Each lifting cylinder of a motion platform stands in a round cup on the middle frame. This part joins cup and frame; 400 a year, four to a platform, and one design must serve all four corners.

Datum: the cylinder's axis at the frame's top face, y toward the platform's middle. The member below covers y = -32 to +48, with slots for M8 nuts at -12 and +28. With its end cap it ends 60 from the axis lengthwise.

The cup is Ø76 and is drilled for two M5 screws that come up from below, on opposite sides of a Ø60 circle. Depending on the corner, the cup is turned by 60° either way or by 180°. It arrives already fitted to this part, which is then fixed to the frame from above.

Load: 1,960 N down, and 950 N sideways at 36 above the frame. Dry.

The cup's angles are all multiples of 60°. Six countersunk M5 holes on the Ø60 circle therefore let one plate serve every corner, with two of the six in use. The heads have to sink in from below, because the plate lies flat on the member. Their countersinks are 2.9 deep in 6 mm of steel.

Four Ø9 holes over the slots, at x = ±49, take the frame's screws. The nearest are 50 from the axis, so a 14 mm button head clears the cup by 5 and can be reached with the cup in place.

The plate is 118 long, which keeps it inside the member's end. It runs from y = -38, the cup's own edge, to +48, the member's inner edge. Mild steel is laser cut, countersunk, tumbled for the hands that fit it, and powder coated.

CAD program (CadQuery, mm):

```python
"""Cup plate."""

import cadquery as cq

CLEAR = {3: 3.4, 4: 4.5, 5: 5.5, 6: 6.6, 8: 9, 20: 20.5}
SUNK_HEAD = {5: (11.2, 3), 6: (13.44, 4)}  # ISO 10642: head, key
CELL = 40
MIDDLE_W = 800
MIDDLE_SLOTS = (MIDDLE_W / 2 - CELL / 2, MIDDLE_W / 2 - 1.5 * CELL)
LEG_Y = 368
CUP_HOLES = 60
CUP_PLATE_L, CUP_PLATE_Y, CUP_PLATE_T, CUP_PLATE_HOLES, CUP_PLATE_R = 118, (-38, 48), 6, 98, 4
CUP_STEP = 60  # a cup can be set on its plate in steps of this angle
BOTH = (1, -1)

CUP_PLATE_BOLTS = [(s * CUP_PLATE_HOLES / 2, LEG_Y - y) for s in BOTH for y in MIDDLE_SLOTS]

plate = (
    cq.Workplane("XY")
    .center(0, sum(CUP_PLATE_Y) / 2)
    .rect(CUP_PLATE_L, CUP_PLATE_Y[1] - CUP_PLATE_Y[0])
    .extrude(CUP_PLATE_T)
    .edges("|Z")
    .fillet(CUP_PLATE_R)
    .faces(">Z")
    .workplane(origin=(0, 0, 0))
    .pushPoints(CUP_PLATE_BOLTS)
    .hole(CLEAR[8])
    .faces("<Z")
    .workplane(origin=(0, 0, 0))
    .polarArray(CUP_HOLES / 2, 0, 360, 360 // CUP_STEP)
    .cskHole(CLEAR[5], SUNK_HEAD[5][0], 90)
)

result = plate
```
